In a servo motor on a 640 V DC bus, this piece keeps the winding off the steel of one stator slot. The slot lies between two teeth 40 degrees apart. Its sides run 2.3 mm from each tooth's middle line, from 14.1 to 22.2 mm out from the axis, with corners of 0.6 mm radius; each tooth tip reaches 3.96 mm from its middle line and leaves a mouth 2.2 mm wide. The steel is 75.95 mm long, and a plastic plate 1 mm thick continues the slot at each end. Coils are wound in place by needle, then potted, and may reach 155 °C. Nine slots a motor make 180,000 a year.

Calendered aramid paper stands 155 °C and the rub of wire during winding. At 0.25 mm it takes little room from the copper. It is cut on a steel-rule die and folded hot over a form, so it keeps its shape when slid in from the end with 0.04 mm of play.

The liner follows both sides and the floor, then folds back under both tooth tips. Its flaps end 4.35 mm from each tooth's middle line, about 0.4 mm past the steel edge, so no turn can touch a tip.

It is 77.55 mm long. That puts 0.8 mm inside the plastic plate at each end, which covers the sharp end of the stack, and stops 0.2 mm short of the plate's face.

CAD program (CadQuery, mm):

```python
"""Slot liner. It lines the slot and folds back under both tooth tips, past their edges and past the coils."""

import math
import cadquery as cq

SHEET = 0.35
TEETH = 9
STATOR_SHEETS = 217
TOOTH_W, TOOTH_TIP, TOOTH_ROOT = 4.6, 14.1, 22.2  # tip and root from the axis
SLOT_CORNER = 0.6
LINER_T, LINER_PLAY, LINER_CUFF, LINER_FLAP = 0.25, 0.04, 0.8, 4.35  # the flap's edge from the tooth's middle
STACK = STATOR_SHEETS * SHEET
TOOTH_PITCH = 360 / TEETH


def slope(degrees):
    return math.tan(math.radians(degrees))


def slot_corners(inset=0.0):
    """A slot's five corners, from under the tip of the tooth on +x, round the yoke, to the next tooth."""
    side, root = TOOTH_W / 2 + inset, TOOTH_ROOT - inset
    half = [(TOOTH_TIP + inset, side), (root, side)]
    return [*half, (root, root * slope(TOOTH_PITCH / 2)), *[across_slot(p) for p in reversed(half)]]


def across_slot(point):
    x, y = point
    a = math.radians(TOOTH_PITCH)
    return (x * math.cos(a) + y * math.sin(a), x * math.sin(a) - y * math.cos(a))


def liner_face(inset):
    """One face of the liner, from the edge of one flap round the slot to the edge of the other."""
    edge = (TOOTH_TIP + inset, LINER_FLAP)
    return [edge, *slot_corners(inset), across_slot(edge)]


back, face = LINER_PLAY, LINER_PLAY + LINER_T
length = STACK + 2 * LINER_CUFF
liner = (
    cq.Workplane("XY", origin=(0, 0, -length / 2))
    .polyline([*liner_face(back), *reversed(liner_face(face))])
    .close()
    .extrude(length)
)
for inset in (back, face):
    corners = [
        liner.edges(cq.selectors.NearestToPointSelector((x, y, 0))).val() for x, y in slot_corners(inset)
    ]
    liner = liner.newObject(corners).fillet(SLOT_CORNER - inset)

result = liner
```
